- One half of the gear case in a toy robot's boot. The case also joins boot to leg.
- Datum: y rearward from the ankle, z up from the floor, x from the seam into this half.
- Motor: can 15 mm along y and 20 mm along z, its corners rounded to 5 mm, axis at y -5.6, z 18.1, nose at x -6 in the other half. Its pinion must stay 12 mm from the first gear.
- Gear pins, 2 mm, at z 15: y 6, 18 and 30, ending at x 5.5, 8.5 and 11.5. The gears end at x 2.4, 5.4 and 8.4.
- Axle at y 42, z 15, in a hexagonal bush 5.2 mm across flats; its gear ends at x 10.4.
- Ankle pin, 4 mm, at y 0, z 41. Link pin, 4 mm, at y 22, z 34, ending at x 10; a link 3 mm thick and 8 mm wide rises from it on the seam and swings 7.5° each way.
- Sole: floor at z 3.6; bosses at x 17.5, y -19.5 and 20, tops at z 10.
- Leg bosses at x 13.3 by the ankle; wheels from x 24.5.
- Other half: 2.6 × 8 mm tapping screws come through it at y -18.6, z 19.5; y 10.5, z 31; and y 33.9, z 29.5. Round each, a collar 8.4 mm across stands 1 mm over the seam and centres a 5.4 mm boss.
- Stalled axle: 0.18 N m on an 18 mm gear. 100,000 a year.

The leg leaves 13.3 mm beside the ankle, so the lid is 13 mm deep, an ABS shell with a 1.5 mm wall. Posts rise to within 0.15 mm of each gear and hold the pins in 2.05 mm bores. At a stall the last mesh pushes with 0.18 / 0.009 = 20 N, and each pin is held at both ends.

The motor lies in the other half, but the gear centres are set here. Four blades, 1.4 mm thick, therefore reach across the seam. They stop the motor's face and reach 3 mm over its can, with 0.03 to 0.05 mm of play behind a short lead-in, which fixes the pinion's distance.

The axle's bush sits in a hexagonal hole, so it cannot turn with the axle. Posts carry the ankle and link pins, and a 2.3 mm notch at the seam lets the link swing. Two ears with open slots rest on the sole's bosses, and three screw bosses close the case. All of it draws in one direction from a two-plate mould.

The model, in CadQuery:

```python
"""Drive lid. The program's X, Y and Z (u, v and w below) are the brief's y, z and x, from the same origin."""

import math
import cadquery as cq

RELIEF_DRAFT = 0.6
BOSS_D, PILOT_D = 5.4, 2.1  # for 2.6 tapping screws
HIP_Z = 218
LEG = 178
LINK = (22, -7)  # the link's pins lie behind and below those of the leg
ROCKER_DROP, ROCKER_THROW, ROCKER_TURN = 33, {"right": 7, "left": -11.1}, -23.2  # the crank that ties the legs together; it sets their stride, and so the ankle's height
STRIDE = {hand: math.degrees(math.atan2(-throw * math.sin(math.radians(ROCKER_TURN)), ROCKER_DROP - throw * math.cos(math.radians(ROCKER_TURN)))) for hand, throw in ROCKER_THROW.items()}
ANKLE_Z = HIP_Z - LEG * math.cos(math.radians(STRIDE["right"]))


def tan(degrees):
    return math.tan(math.radians(degrees))


def polar(r, degrees, centre=(0, 0)):
    return centre[0] + r * math.cos(math.radians(degrees)), centre[1] + r * math.sin(math.radians(degrees))


def moved(points, du, dv):
    return [(p[0] + du, p[1] + dv, *p[2:]) for p in points]


def rect(u0, u1, v0, v1, r=0):
    return [(u0, v0, r), (u1, v0, r), (u1, v1, r), (u0, v1, r)]


def outline(points, w=0.0, t=0.0):
    """A closed wire at height w through counterclockwise corners (u, v, radius), inset by t."""
    at = [cq.Vector(p[0], p[1], w) for p in points]
    ways = [(b - a).normalized() for a, b in zip(at, at[1:] + at[:1])]
    corners = []
    for k, (u, v, radius) in enumerate(points):
        a, b = ways[k - 1], ways[k]
        tip = at[k] + cq.Vector(-(a + b).y, (a + b).x, 0) * (t / (1 + a.dot(b)))
        if not radius:
            corners.append([tip])
            continue
        half = math.acos(a.dot(b)) / 2
        r = radius - t * math.copysign(1, a.cross(b).z)
        corners.append([tip - a * (r * math.tan(half)), tip + (b - a).normalized() * (r * (1 / math.cos(half) - 1)), tip + b * (r * math.tan(half))])
    edges = []
    for c, d in zip(corners, corners[1:] + corners[:1]):
        if len(c) > 1:
            edges.append(cq.Edge.makeThreePointArc(*c))
        edges.append(cq.Edge.makeLine(c[-1], d[0]))
    return cq.Wire.assembleEdges(edges)


def prism(points, w1, t=0.0, w0=0.0, draft=1.0, at=0.0):
    """An outline drawn up from w0 to w1, true to size at height at, with draft."""
    return cq.Solid.makeLoft([outline(points, w, t + (w - at) * tan(draft)) for w in (w0, w1)], True)


def post(at, d, w0, w1, draft=0.55):
    """A round boss or hole, d across at w0, that widens upward by its draft."""
    return cq.Solid.makeCone(d / 2, d / 2 + (w1 - w0) * tan(draft), w1 - w0, cq.Vector(*at, w0), cq.Vector(0, 0, 1))


WHEEL_D = 30
MODULE = 0.5
PINION = 12
WHEEL_TEETH = 36
CENTRES = MODULE * (PINION + WHEEL_TEETH) / 2
AXLE = (42, WHEEL_D / 2)
GEAR_AT = [(AXLE[0] - k * CENTRES, AXLE[1]) for k in (3, 2, 1)]
MOTOR_AT = polar(CENTRES, 165, GEAR_AT[0])
MOTOR_FACE = -6
GEAR_W = -3.4
GEAR_STEP = 3
GEAR_LONG = 5.8
CASE_HIGH, CASE_WALL, BUSH_FLATS = 13, 1.5, 5.2
CASE = [(-24.5, 3.7, 3), (53.5, 3.7, 3), (53.5, 26.4, 9), (40, 26.4, 2), (40, 36, 4), (28, 41, 4), (6, 47.5, 4), (-6.5, 47.5, 5), (-6.5, 31.6, 2), (-18, 31.6, 3), (-24.5, 23, 4)]
CASE_SCREWS = [(-18.6, 19.5), (10.5, 31), (33.9, 29.5)]
CASE_EARS, EAR_Z, EAR_THICK, EAR_W = (-19.5, 20), 10, 2.4, 17.5
ANKLE, LINK_FOOT = (0, ANKLE_Z), (LINK[0], ANKLE_Z + LINK[1])
CAN = rect(-7.5, 7.5, -10, 10, 5)  # the can of a 130-size motor
FINGERS, FINGER_GRIP = [((2.5, 5), 45), ((-2.5, 5), 135), ((-2.5, -5), 225), ((0, -5), 270)], 3  # the lid centres the can's nose at three corners and one end
MID_WALL = CASE_HIGH - CASE_WALL / 2  # bosses and ribs end in the middle of the wall


def motor_fingers():
    """Blades that stop the motor's face and grip its can, so that the pinion keeps its distance from the first gear."""
    tip = MOTOR_FACE - FINGER_GRIP
    blade = prism(rect(3, 6.8, -0.7, 0.7), MID_WALL, 0, tip, -0.55, at=tip)
    can = cq.Solid.makeLoft([outline(moved(CAN, *MOTOR_AT), w, -play) for w, play in ((tip - 0.1, 0.6), (tip + 0.8, 0.05), (MOTOR_FACE + 0.1, 0.03))], True)
    return [
        cq.Workplane(obj=blade.moved(cq.Location((MOTOR_AT[0] + u, MOTOR_AT[1] + v, 0), (0, 0, 1), a))).cut(can)
        for (u, v), a in FINGERS
    ]


ends = [GEAR_W + k * GEAR_STEP + GEAR_LONG + 0.15 for k in range(4)]
pin_ends = [GEAR_W + k * GEAR_STEP + GEAR_LONG / 2 + 6.1 for k in range(3)]

case = cq.Workplane(obj=prism(CASE, CASE_HIGH))
for u in CASE_EARS:
    case = case.union(prism(rect(u - 4.2, u + 4.2, EAR_Z, EAR_Z + EAR_THICK), EAR_W + 3.8, 0, CASE_HIGH - 1, RELIEF_DRAFT, at=EAR_W))
    case = case.cut(prism(rect(u - 1.4, u + 1.4, EAR_Z - 1, EAR_Z + 4), EAR_W + 10, 0, EAR_W - 1.5, -RELIEF_DRAFT, at=EAR_W - 1.5))
case = case.cut(prism(CASE, CASE_HIGH - CASE_WALL, CASE_WALL))

inner = [post(at, 4.2, w, MID_WALL) for at, w in zip(GEAR_AT, ends)]
inner += [post(AXLE, 8.6, ends[3] - 1, MID_WALL), post(ANKLE, 7.4, 8, MID_WALL), post(LINK_FOOT, 7.4, 2.3, MID_WALL)]
inner += [post(at, BOSS_D, 0, MID_WALL) for at in CASE_SCREWS]
for tool in inner + motor_fingers():
    case = case.union(tool)

# pins, axle bush, ankle and link
for at, end, pin_end in zip(GEAR_AT, ends, pin_ends):
    case = case.cut(cq.Workplane("XY", origin=(*at, end - 0.1)).circle(2.05 / 2).extrude(pin_end - end + 0.1))
case = case.cut(cq.Workplane("XY", origin=(*AXLE, 0)).polygon(6, 2 * (BUSH_FLATS + 0.12) / math.sqrt(3)).extrude(14))
case = case.cut(post(ANKLE, 4.45, 0, 14, -0.55)).cut(post(LINK_FOOT, 4.22, 2.2, 10.2, -0.55))

# screw pilots
deep = CASE_HIGH - 2
pilot = (
    cq.Workplane("XZ")
    .polyline([(0, -0.1), (PILOT_D / 2 + 0.4, -0.1), (PILOT_D / 2, 0.4), (PILOT_D / 2 - deep * tan(0.55), deep), (0, deep)])
    .close()
    .revolve(360, (0, 0, 0), (0, 1, 0))
)
for u, v in CASE_SCREWS:
    case = case.cut(pilot.translate((u, v, 0)))

# a notch in the rim for the link
case = case.cut(prism(rect(LINK[0] - 6.5, LINK[0] + 6.5, LINK_FOOT[1] + 2, LINK_FOOT[1] + 16), 2.3, 0, -1))

result = case
```
